Below the perforated deck of a cleanroom bench stands a vertical plate full of mains switchgear. Design the roof that keeps drips and dropped screws off it. Take the plate's front face and the line of its three upper M8 screws as datum; the screws sit at x = −350, 0 and 350 mm and can clamp another part. The deck's underside is 20 mm above that line. A keyboard drawer's brackets reach up to 21 mm below it. Deck holes lie over x = ±361 mm, from right above the plate's top edge to 100 mm in front of the plate. The wiring ducts end at x = ±330 mm. Sensor cables come down the plate's face at x = ±365 mm and turn into the duct ends. Air blows down through the holes and must get away. Expect a spilt cup at worst, not standing water. Twenty a year.

With 41 mm between deck and drawer, the roof has to be a shallow tray. It is laser-cut from 1.5 mm DC01 steel, folded on four sides and powder-coated.

At 744 mm wide and 130 mm deep it reaches past the outermost holes by about 11 mm each side and 30 mm in front. The floor's underside lies 13.5 mm below the screw line, about 7.5 mm above the drawer's brackets. Front and side lips rise 20 mm from the floor and stop 12 mm under the deck, so the air spills out over them.

The rear flange rises 26 mm and has three 9 mm holes, so the plate's own screws hold the tray.

The folded corners are drawn open, which saves welding, but leaves gaps 2 to 4 mm wide. Unsealed, they let water out at x = ±370 mm, about 5 mm beside the sensor cables, and it can follow these into the ducts. All four corners are therefore filled with sealant after coating. Water from the rearmost holes can also land on the plate's top edge and creep down behind the flange or the plate. So once the tray is screwed on, and before the deck closes over it, a bead of sealant is laid over the top edges of flange and plate, up to the frame profile behind them. The sealant is silicone-free, for the cleanroom's sake. A cup of 0.25 litres then stands under 3 mm deep, below the screw holes, which start 7.5 mm above the floor.

The part in CadQuery (millimetres):

```python
"""Drip tray. Catches what falls or runs through the deck; it hangs on the plate's upper screws.

x runs to the right, y up from the room's floor, and z forward from the plate's front face; the line of the upper screws lies at y = 724.
"""

import cadquery as cq

PROFILE = 40
DECK_Z = 760
DECK_T = 16
FRAME_TOP = DECK_Z - DECK_T
DRIP_W, DRIP_D, DRIP_T, DRIP_Z, DRIP_LIP, DRIP_BACK = 744, 130, 1.5, 712, 20, 26  # roofs the switchgear under the deck's holes
CLEAR = {2: 2.4, 2.5: 2.9, 3: 3.4, 4: 4.5, 5: 5.5, 6: 6.6, 8: 9}


def folded(sheet, t, along):
    """Round the bends of a sheet along an axis, with an inside radius of one thickness."""
    return (
        sheet.edges(f"|{along} and <Y")
        .fillet(2 * t)
        .edges(f"|{along}")
        .filter(lambda e: abs(e.Center().y - DRIP_Z) < 1e-4)
        .fillet(t)
    )


ELECTRIC_HOLES = [(x, FRAME_TOP - PROFILE / 2) for x in (-350, 0, 350)]

t, floor, lip, side = DRIP_T, DRIP_Z - DRIP_T, DRIP_Z + DRIP_LIP, DRIP_W / 2
back = DRIP_Z + DRIP_BACK

# floor with the back flange and the front lip
tray = folded(
    cq.Workplane("YZ")
    .polyline([
        (back, 0), (floor, 0), (floor, DRIP_D), (lip, DRIP_D),
        (lip, DRIP_D - t), (DRIP_Z, DRIP_D - t), (DRIP_Z, t), (back, t),
    ])
    .close()
    .extrude(side - 2 * t, both=True),
    t,
    "X",
)

# floor with the side lips; the gaps at the four corners are filled with sealant after coating
sides = folded(
    cq.Workplane("XY", origin=(0, 0, 2 * t))
    .polyline([
        (-side, lip), (-side, floor), (side, floor), (side, lip),
        (side - t, lip), (side - t, DRIP_Z), (t - side, DRIP_Z), (t - side, lip),
    ])
    .close()
    .extrude(DRIP_D - 4 * t),
    t,
    "Z",
)

holes = cq.Workplane("XY").pushPoints(ELECTRIC_HOLES).circle(CLEAR[8] / 2).extrude(t)

result = tray.union(sides).cut(holes)
```
